Datum: the dial's axis on the deck; x right, y rear, z up.

- Holds a cam drive in an oil bath and carries a dial. Peak torque 55 N m.
- Bearing: outer ring 120 mm, seat at z 85; eight M5 screws on a 105 mm circle, the first straight in front.
- Turret: hangs below it, 88 mm across its rollers, lowest point z 31.
- Cam: 68 mm across, 44 long, axis along x at y -62, z 42, with a 6 mm lock nut, 32 mm across, on each side. The cam enters from the front, the shaft and nuts from the sides.
- Shaft covers: 52 mm spigots at z 41.5, on side faces 250 mm apart; four M4 on a 68 mm circle.
- Front: a sealed plate, ten M4.
- Right side: an M3 sensor screw at y 30, z 85.
- Deck: M8 threads at x ±105, y -10 and 75; 6 mm dowels at x ±105, y 32.
- Five a year.

Bearing seat and cover bores must keep their distance, or the rollers bind. So all of them are cut in one solid piece: a 250 x 199 x 90 mm block of 6061-T6, milled on six sides. Five a year would not repay a casting pattern.

The cam's room opens to the front and is 64 mm wide and 72 high. That leaves 2 mm above and below the cam and 4 beside each lock nut. A 40 mm passage from each side lets the 32 mm nuts through.

The turret's room is 92 mm across and reaches down to z 28, which clears the rollers by 2 mm and the turret's underside by 3.

Only 7 mm of roof remain between the cam's room and the bearing seat. A screw there would break into the room, so the front bearing hole is left out and seven blind threads hold the ring.

The deck screws stand behind the cover bores, in deep counterbores that leave 25 mm under each head.

CAD program (CadQuery, mm):

```python
"""Indexer housing."""

import math
import cadquery as cq


def pair(v):
    return (-v, v)


def grid(xs, ys):
    return [(x, y) for x in xs for y in ys]


def ring(d, count, start=0, centre=(0, 0)):
    """Spots on a bolt circle."""
    turns = [math.radians(start + 360 * k / count) for k in range(count)]
    return [(centre[0] + d / 2 * math.cos(a), centre[1] + d / 2 * math.sin(a)) for a in turns]


def row(centre, pitch, count):
    return [centre + pitch * (k - (count - 1) / 2) for k in range(count)]


PITCH = {2.5: 0.45, 3: 0.5, 4: 0.7, 5: 0.8, 6: 1, 8: 1.25, 16: 2}  # ISO metric coarse
CLEARANCE = {2.5: 2.9, 3: 3.4, 4: 4.5, 5: 5.5, 6: 6.6, 8: 9}  # ISO 273 medium
COUNTERBORE = {3: (6.2, 3.4), 4: (7.8, 4.4), 5: (9.5, 5.5), 6: (11, 6.5), 8: (14.5, 8.5)}  # diameter, depth
DOWEL_PRESS = -0.02
LEAD_IN = 0.5
HOUSING_X, HOUSING_Y, HOUSING_H = 125, (-104, 95), 90
CAM_OFFSET = 62
CAM_Z = 42
CAM_ROOM, CAM_ROOM_Y, CAM_ROOM_R = (64, 72), -24, 11
COVER_BORE_L, SHAFT_WAY = 45, 40  # the cam's lock nuts pass through the way
TURRET_ROOM, TURRET_ROOM_Z = 92, 28
HOUSING_SPOTS, HOUSING_GRIP = grid(pair(105), (-10, 75)), 25
HOUSING_DOWELS = grid(pair(105), (32,))
FRONT_SPOTS = grid(pair(44), row(CAM_Z, 34, 3)) + grid(pair(110), row(CAM_Z, 68, 2))
RING_OD = 120
RING_Z = 85
RING_OUTER = ring(105, 8, -90)
RING_SCREWS = RING_OUTER[1:]  # in blind holes; the ring's hole over the cam stays empty, and the roof under it closed
HOME_AT = (HOUSING_X + 3, 30)
HOME_SENSOR_Z = HOUSING_H - 5
COVER_SPIGOT = 52
ECCENTRIC = 0.5
CAM_AXIS = (-CAM_OFFSET, CAM_Z - ECCENTRIC)  # y, z
COVER_SPOTS = ring(68, 4, 45, CAM_AXIS)


def drill(face, spots, d, depth):
    """Cutters that go down from a workplane."""
    return face.pushPoints(spots).circle(d / 2).extrude(-depth)


def tap(face, spots, m, depth):
    """A blind thread, with its tap drill three pitches deeper."""
    core = round(m - PITCH[m] + 0.01, 1)
    return drill(face, spots, m, depth).union(drill(face, spots, core, depth + 3 * PITCH[m]))


top = cq.Workplane("XY", origin=(0, 0, HOUSING_H))
front = cq.Workplane("XZ", origin=(0, HOUSING_Y[0], 0))
side = cq.Workplane("YZ", origin=(HOUSING_X, 0, 0))

housing = cq.Workplane("XY", origin=(0, HOUSING_Y[0], 0)).box(
    2 * HOUSING_X, HOUSING_Y[1] - HOUSING_Y[0], HOUSING_H, centered=(True, False, False)
)

# Ring seat, with a lead-in
housing = housing.cut(drill(top, [(0, 0)], RING_OD, HOUSING_H - RING_Z))
housing = housing.faces(">Z").edges("%CIRCLE").chamfer(LEAD_IN)

# Rooms for the cam and the turret
cam_room = (
    cq.Workplane("XZ", origin=(0, HOUSING_Y[0], CAM_Z))
    .rect(*CAM_ROOM)
    .extrude(HOUSING_Y[0] - CAM_ROOM_Y)
    .edges("|Y")
    .fillet(CAM_ROOM_R)
)
housing = housing.cut(cam_room).cut(drill(top, [(0, 0)], TURRET_ROOM, HOUSING_H - TURRET_ROOM_Z))
housing = housing.cut(tap(cq.Workplane("XY", origin=(0, 0, RING_Z)), RING_SCREWS, 5, 12))

# Cover bores and shaft ways on both sides
cover_bore = drill(side, [CAM_AXIS], COVER_SPIGOT, COVER_BORE_L).union(
    drill(side, [CAM_AXIS], SHAFT_WAY, HOUSING_X - CAM_ROOM[0] / 2)
)
housing = housing.cut(cover_bore).cut(cover_bore.mirror("YZ"))
housing = housing.faces("<X or >X").edges("%CIRCLE").chamfer(LEAD_IN)
cover_taps = tap(side, COVER_SPOTS, 4, 10)
housing = housing.cut(cover_taps).cut(cover_taps.mirror("YZ"))

# Front cover and home sensor
housing = housing.cut(tap(front, FRONT_SPOTS, 4, 11))
housing = housing.cut(tap(side, [(HOME_AT[1], HOME_SENSOR_Z)], 3, 8))

# Dowel holes, reamed from below for a press fit, with their drill a little deeper
dowels = cq.Workplane("XY").pushPoints(HOUSING_DOWELS)
housing = housing.cut(dowels.circle((6 + DOWEL_PRESS) / 2).extrude(12))
housing = housing.faces("<Z").edges("%CIRCLE").chamfer(LEAD_IN)
housing = housing.cut(dowels.circle((6 - 0.2) / 2).extrude(12 + 2))

# Mounting screws
housing = housing.cut(drill(top, HOUSING_SPOTS, CLEARANCE[8], HOUSING_H))
housing = housing.cut(drill(top, HOUSING_SPOTS, COUNTERBORE[8][0], HOUSING_H - HOUSING_GRIP))

result = housing
```
